The cast base of a table robot has a hand opening of 72 x 70 mm in its right side, and this part closes it flush with the surrounding surface. From the upright axis and the table, that surface is a barrel of 93 mm radius at 181 mm height, narrowing downwards by 1.4°, and running into a flat flank towards the rear; the recess for the part is 2.6 mm deep and reaches from 150 mm behind the axis round to the front, where it ends 53 mm from the middle plane, with its lower edge at 46 mm, rising to 82 mm at the back, and is open at the top, where the base ends at 181 mm and the robot's column turns 1 mm above it. Three M3 threads stand square to the surface, two at 45° from straight ahead, 60 and 168 mm high, and one on the flank, 131 mm behind the axis and 168 mm high. It meets only knocks and wiping, must keep out a 1 mm wire, and is needed 1,500 times a year.

This is a curved skin with no load but knocks, wanted in a steady number, so I mould it in PC-ABS. The plastic is coloured grey throughout, so scratches do not show as they would in paint.

The wall is 2.5 mm everywhere. In a recess of 2.6 mm the outside comes flush, and an even wall avoids sink marks. The edge stays 0.5 mm inside the recess at the front, back and bottom, which absorbs moulding tolerance and still stops a 1 mm wire. The back and bottom edges have 2° of draft for the mould, and the front edge faces the way it opens. The top edge is drawn level and has no draft. Before the mould is made it must get 2° too, falling from its outer corner towards the inside, which takes off 0.15 mm at most.

The cover runs well past the hand opening, as far as the recess does, so its seams lie away from the hole and its screws have the casting's wall behind them.

Those screws stand at a slant to the way the mould opens. Moulded holes would need slides, so the countersinks are drilled afterwards in a jig. The screw heads then lie flush.

CAD program (build123d, mm):

```python
"""Base cover right."""

import math
from collections import namedtuple
from functools import cache
from build123d import *

DRAFT = 2
COVER_WALL = 2.5
SEAM = 0.5
DOWEL_SLOT = 1
BASE_HEIGHT, BASE_RADIUS, BASE_TAPER = 181, 93, 1.4
BOX_BACK, BOX_HALF = -160, 76
BOX_PROFILE = [(BOX_BACK, 76), (-132, 48), (-14, 24), (-14, BASE_HEIGHT + 9), (BOX_BACK, BASE_HEIGHT + 9)]
PANEL_PROFILE = [(-150, 82), (-124, 56), (-70, 46), (100, 46), (100, BASE_HEIGHT + 9), (-150, BASE_HEIGHT + 9)]
PANEL_SEAM = 53  # the recess of a side cover ends this far from the middle, and the cover a SEAM further out
PITCH = {2.5: 0.45, 3: 0.5, 4: 0.7, 5: 0.8, 6: 1, 8: 1.25}
CLEARANCE = {2.5: 2.9, 3: 3.4, 4: 4.5, 5: 5.5, 6: 6.6, 8: 9}


def polar(radius, angle, centre=(0, 0)):
    return centre[0] + radius * math.cos(math.radians(angle)), centre[1] + radius * math.sin(math.radians(angle))


def bearing_of(a, b):
    return math.degrees(math.atan2(b[1] - a[1], b[0] - a[0]))


Holes = namedtuple("Holes", "kind d depth spots out pitch along", defaults=[0, None])
LEAD_IN, TAP_RUNOUT, SUNK_HEAD = 0.5, 2.5, 2.24  # chamfer; pitches drilled past a thread; countersink over screw diameter
FLANK = bearing_of((0, 0), (BOX_BACK, BOX_HALF)) - math.degrees(math.acos((BASE_RADIUS - 1) / math.hypot(BOX_BACK, BOX_HALF)))  # the way a flat flank looks


def panel_holes(kind, depth, side, inset):
    """The three screws of a side cover stand square to the hull."""
    made = []
    for angle, run, z, flat in ((45, 0, 168, 0), (45, 0, 60, 0), (FLANK, 122, 168, 1)):
        x, y = polar(run, angle + 90, polar(BASE_RADIUS - flat - inset - (BASE_HEIGHT - z) * math.tan(math.radians(BASE_TAPER)), angle))
        made.append(Holes(kind, 3, depth, [(x, side * y, z)], (*polar(1, side * angle), 0)))
    return made


def polygon(corners, radius=0):
    with BuildSketch() as face:
        Polygon(*corners, align=None)
        if radius:
            fillet(face.vertices(), radius)
    return face.sketch


def disc(diameter, centre=(0, 0)):
    return Face(Wire.make_circle(diameter / 2, Plane(Vector(*centre))))


def across(face, y0, y1, taper=0, edge=0):
    """A side view (x, z) extruded from y0 to y1, drawn in by taper, its far edge rounded."""
    with BuildPart() as body:
        with BuildSketch(Plane.XZ.offset(-y0)):
            add(face)
        way = (0, math.copysign(1, y1 - y0), 0)
        extrude(amount=abs(y1 - y0), dir=way)
        if taper:
            draft(body.faces().filter_by(Plane.XZ, reverse=True), Plane((0, y0, 0), z_dir=way), taper)
        if edge:
            fillet(body.faces().sort_by(Axis((0, 0, 0), way))[-1].edges(), edge)
    return body.part


def both_ways(face, y0, y1, taper=DRAFT, edge=0):
    """The same, drawn in to both sides of the parting plane y = 0."""
    return across(face, 0, y0, taper, edge) + across(face, 0, y1, taper, edge)


def upright(face, z0, z1, taper=0):
    """A plan extruded from z0 to z1."""
    with BuildPart() as body:
        with BuildSketch(Plane.XY.offset(z0)):
            add(face)
        way = (0, 0, math.copysign(1, z1 - z0))
        extrude(amount=abs(z1 - z0), dir=way)
        if taper:
            draft(body.faces().filter_by(Plane.XY, reverse=True), Plane((0, 0, z0), z_dir=way), taper)
    return body.part


def zone(x=(-500, 500), y=(-500, 500), z=(-500, 500)):
    x, y, z = sorted(x), sorted(y), sorted(z)
    return Solid.make_box(x[1] - x[0], y[1] - y[0], z[1] - z[0], Plane((x[0], y[0], z[0])))


def turned(profile):
    """A solid of revolution about z from (diameter, z) corners."""
    with BuildPart() as body:
        with BuildSketch(Plane.XZ):
            Polygon(*[(d / 2, z) for d, z in profile], align=None)
        revolve(axis=Axis.Z)
    return body.part


def pitch_of(group):
    return group.pitch or PITCH[group.d]


def slot_mouth(group):
    with BuildSketch(Plane(group.spots[0], x_dir=group.along, z_dir=group.out)) as mouth:
        SlotCenterToCenter(DOWEL_SLOT, group.d)
    return mouth.sketch.face()


def hole_bodies(*groups):
    """What the tools take out for these groups of holes."""
    bodies = []
    for group in groups:
        d, depth = group.d, group.depth
        if group.kind == "slot":
            bodies.append(Solid.extrude(slot_mouth(group), Vector(group.out) * -depth))
            continue
        if group.kind == "tap":
            core, end = d - pitch_of(group), depth + TAP_RUNOUT * pitch_of(group)
            side = [(d, 0), (d, -depth), (core, -depth), (core, -end)]
        elif group.kind == "seat":
            side = [(d + 2 * LEAD_IN, 0), (d, -LEAD_IN), (d, -depth)]
        elif group.kind == "lead":
            side = [(d + 2 * depth, 0), (d, -depth)]
        elif group.kind == "sunk":
            side = [(SUNK_HEAD * d, 1), (SUNK_HEAD * d, 0), (CLEARANCE[d], (CLEARANCE[d] - SUNK_HEAD * d) / 2), (CLEARANCE[d], -depth)]
        elif group.kind == "ream":
            side = [(d, 0), (d, -depth), (d - 0.2, -depth), (d - 0.2, -depth - 1)]
        else:
            side = [(d, 0), (d, -depth)]
        tool = turned([(0, side[0][1]), *side, (0, side[-1][1])])
        bodies += [Plane(spot, z_dir=group.out) * tool for spot in group.spots]
    return bodies


def flank_plan(radius):
    edge = [polar(run, FLANK - 90, polar(radius - 1, FLANK)) for run in (-180, 130)]
    return polygon([(x, -y) for x, y in edge] + edge[::-1])


@cache
def base_hull(inset=0):
    """Barrel and rear box, with the flat flanks that run from one into the other."""
    radius = BASE_RADIUS - inset
    with BuildPart() as hull:
        add(both_ways(polygon([(BOX_BACK - 10, BOX_PROFILE[0][1] + 10), *BOX_PROFILE[1:4], (BOX_BACK - 10, BOX_PROFILE[4][1])], 8), -100, 100))
        add(upright(disc(2 * radius), BASE_HEIGHT, 10, BASE_TAPER))
        add(upright(flank_plan(radius), BASE_HEIGHT, 0, BASE_TAPER), mode=Mode.INTERSECT)
        add(zone(x=(-500, BOX_BACK)), mode=Mode.SUBTRACT)
    return hull.part


def panel_zone(side, inset=0):
    with BuildSketch() as face:
        add(polygon(PANEL_PROFILE, 6))
        if inset:
            offset(amount=-inset)
    return across(face.sketch, side * (PANEL_SEAM + inset), side * 100, -DRAFT)


side = -1

with BuildPart() as panel:
    add(base_hull() & panel_zone(side, SEAM))
    add(base_hull(COVER_WALL), mode=Mode.SUBTRACT)
    add(hole_bodies(*panel_holes("sunk", 4, side, 0.1)), mode=Mode.SUBTRACT)

result = panel.part
```
